- First gear stage of a robot's wrist drives. Two axes of each arm use it.
- Mating wheel: 70 teeth, module 1.5, 20° pressure angle, 18 mm wide, with its axis 72 mm away.
- Sits on the last 18 mm of a 20 mm shaft, against a spacer ring of 26 mm. The shaft has a key, 6 mm wide, that stands 2.5 mm above it.
- Torque: 17.5 N m at most, in both directions.
- Speed: up to 5,150 rpm.
- Runs in the reducer's oil, closed in. It can be reached only by taking the wrist apart, so it should last as long as the arm.
- Yearly need: 80.

The centre distance settles the teeth: 2 × 72 / 1.5 − 70 = 26. The pinion is 42 mm across the tips and 18 mm wide, like its wheel.

The tooth force is 17.5 N m / 19.5 mm = 0.9 kN, and the contact pressure about 630 MPa. That is modest, but the pitch line runs at 10.5 m/s and nobody will change this gear. So it is 16MnCr5, hobbed, case-hardened and ground. Grinding takes out what hardening distorts, which would be heard at this speed.

The key carries the torque. The bore is 19.97 mm, pressed onto the 20 mm shaft, so the gear can't rock on its key when the drive reverses. A 0.5 mm chamfer at each end of the bore starts it straight. The broached keyway leaves 4.6 mm of steel under the tooth roots, more than three modules. Both faces are plain, and one stops on the spacer.

The part in CadQuery (millimetres):

```python
"""Wrist pinion."""

import math
import cadquery as cq

LEAD_IN = 0.5  # chamfer on spigots, bores and shaft ends


def tight(d):
    """A bore that is pressed onto a ground shaft: over twice IT6 smaller."""
    return d - (0.03 if d <= 30 else 0.04 if d <= 80 else 0.05)


def polar(r, degrees):
    return r * math.cos(math.radians(degrees)), r * math.sin(math.radians(degrees))


SHAFT_D = 20
KEY = (6, 2.5)  # width, and height above the shaft, DIN 6885
MODULE, TEETH, WIDTH = 1.5, 26, 18
BACKLASH = 0.15


def keyway(d, key, width):
    return cq.Workplane("XY").box(d / 2 + key[1] + 0.3, key[0], width, centered=(False, True, False))


def tooth_half_angle(module, teeth, r):
    """Degrees from a 20 degree involute tooth's middle to its flank at radius r."""
    pitch_r, pressure = module * teeth / 2, math.radians(20)
    here = math.acos(min(1, pitch_r * math.cos(pressure) / r))
    return math.degrees((math.pi * module / 2 - BACKLASH) / 2 / pitch_r + math.tan(pressure) - pressure - math.tan(here) + here)


def gear_outline(m, teeth):
    root, tip = m * (teeth / 2 - 1.25), m * (teeth / 2 + 1)
    start = m * teeth / 2 * math.cos(math.radians(20))
    flank = [(r, tooth_half_angle(m, teeth, r)) for r in (start, (start + tip) / 2, tip)]
    flare = math.degrees(0.5 * (start - root) / root)  # the hob's fillet
    foot, pitch = flank[0][1] + flare, 360 / teeth
    side = [(root, foot), (root + 0.3 * (start - root), foot - 0.6 * flare), *flank]
    tooth = [(r, -half) for r, half in side] + [(tip, 0)] + side[::-1]

    outline = cq.Workplane("XY").moveTo(*polar(*tooth[0]))
    for k in range(teeth):
        points = [polar(r, k * pitch + angle) for r, angle in tooth]
        if k:
            outline = outline.lineTo(*points[0])
        for middle, end in zip(points[1::2], points[2::2]):
            outline = outline.threePointArc(middle, end)
    return outline.close()


result = (
    gear_outline(MODULE, TEETH)
    .extrude(WIDTH)
    .faces(">Z")
    .workplane(origin=(0, 0, WIDTH))
    .hole(tight(SHAFT_D))
    # the bore's two rims, by their centres on the axis
    .edges(cq.selectors.BoxSelector((-1, -1, -1), (1, 1, WIDTH + 1)))
    .chamfer(LEAD_IN)
    .cut(keyway(SHAFT_D, KEY, WIDTH))
)
```
